Between two equal spur gears in a robot's hand runs an intermediate one that only passes the motion on. Distances are from the gear room's floor.

- Both neighbours have 25 teeth of module 2, from 2 to 20, with their axes 50 mm to either side.
- It turns on a fixed, hardened 12 mm pin, on two drawn needle bushes 12 by 16 by 10.
- The lid's inner face is at 23.5. Floor and lid are its only end stops.
- Torque passed on: 12.3 N m at peak, both ways; about 4,600 rpm; splashed with oil.
- Teeth can be hobbed but not ground.
- One a robot, 1,500 a year.

A gear midway between two others, 50 mm from each, must have their 25 teeth. It passes on 12.3 N m as 492 N at each mesh, and the two forces add on the pin: 984 N, shared by the two needle bushes.

No torque goes to the pin, so the bore is plain, without a keyway. It is ground to just under 16 mm to grip the bushes.

Short 24 mm hubs on both sides of the 18 mm teeth run from 0.2 to 22.8. They keep the teeth in line with their neighbours and leave 0.9 mm of end play in all. Spur teeth give no thrust, so the hubs' ends only rub lightly and need no washers.

The blank is quenched and tempered 42CrMo4, turned and bored first, then hobbed on the finished bore and nitrided. Hardening by quench would come after the last accurate cut, and nothing could correct it.

The part in CadQuery (millimetres):

```python
"""Idler gear, turning about z. The gear room's floor is at z = 75, and the lid lies toward +z."""

import math
import cadquery as cq

B_HK1210_D = 16
FIT_N6 = 0.015

MODULE, TEETH, WIDTH = 2, 25, 18
BACKLASH = 0.05
CASE_FLOOR = 75
CASE_FACE = 97


def flank(module, teeth, backlash, steps):
    """(radius, half angle) up one side of a 20 degree involute tooth."""
    r, pressure = module * teeth / 2, math.radians(20)
    base, root, tip = r * math.cos(pressure), r - 1.25 * module, r + module
    involute = lambda a: math.tan(a) - a
    half = (math.pi * module / 2 - backlash) / (2 * r) + involute(pressure)
    low = max(base, root)
    radii = [low + (tip - low) * (k / steps) ** 1.4 for k in range(steps + 1)]
    return [(root, half)] * (root < base) + [(q, half - involute(math.acos(min(base / q, 1)))) for q in radii]


def at(r, a):
    return r * math.cos(a), r * math.sin(a)


TIP_R = MODULE * (TEETH / 2 + 1)
TRANSFER_AT = CASE_FLOOR + 2

bottom, top = CASE_FLOOR + 0.2, CASE_FACE + 0.8
gear_top = TRANSFER_AT + WIDTH
hub_r = 24 / 2
blank_r = TIP_R - 0.05
bore_r = (B_HK1210_D - FIT_N6) / 2
edge = 0.5

# The blank, with every outer edge broken and a lead-in at both mouths of the bore
gear = (
    cq.Workplane("XZ")
    .polyline([
        (hub_r - edge, bottom),
        (hub_r, bottom + edge),
        (hub_r, TRANSFER_AT),
        (blank_r - edge, TRANSFER_AT),
        (blank_r, TRANSFER_AT + edge),
        (blank_r, gear_top - edge),
        (blank_r - edge, gear_top),
        (hub_r, gear_top),
        (hub_r, top - edge),
        (hub_r - edge, top),
        (bore_r + edge, top),
        (bore_r, top - edge),
        (bore_r, bottom + edge),
        (bore_r + edge, bottom),
    ])
    .close()
    .revolve(360, (0, 0, 0), (0, 1, 0))
)

# The tooth gaps: a disc around the outline of the teeth
side = flank(MODULE, TEETH, BACKLASH, 2)
root_r, root_half = side[0]
pitch = 2 * math.pi / TEETH

gaps = (
    cq.Workplane("XY", origin=(0, 0, TRANSFER_AT))
    .circle(TIP_R + 1)
    .moveTo(*at(root_r, -root_half))
)
for k in range(TEETH):
    middle = k * pitch
    up = [at(r, middle - a) for r, a in side]
    down = [at(r, middle + a) for r, a in side[::-1]]
    gaps = (
        gaps.lineTo(*up[1])
        .threePointArc(up[2], up[3])
        .threePointArc(at(TIP_R, middle), down[0])
        .threePointArc(down[1], down[2])
        .lineTo(*down[3])
        .threePointArc(at(root_r, middle + pitch / 2), at(root_r, middle + pitch - root_half))
    )
gaps = gaps.close().extrude(WIDTH)

result = gear.cut(gaps)
```
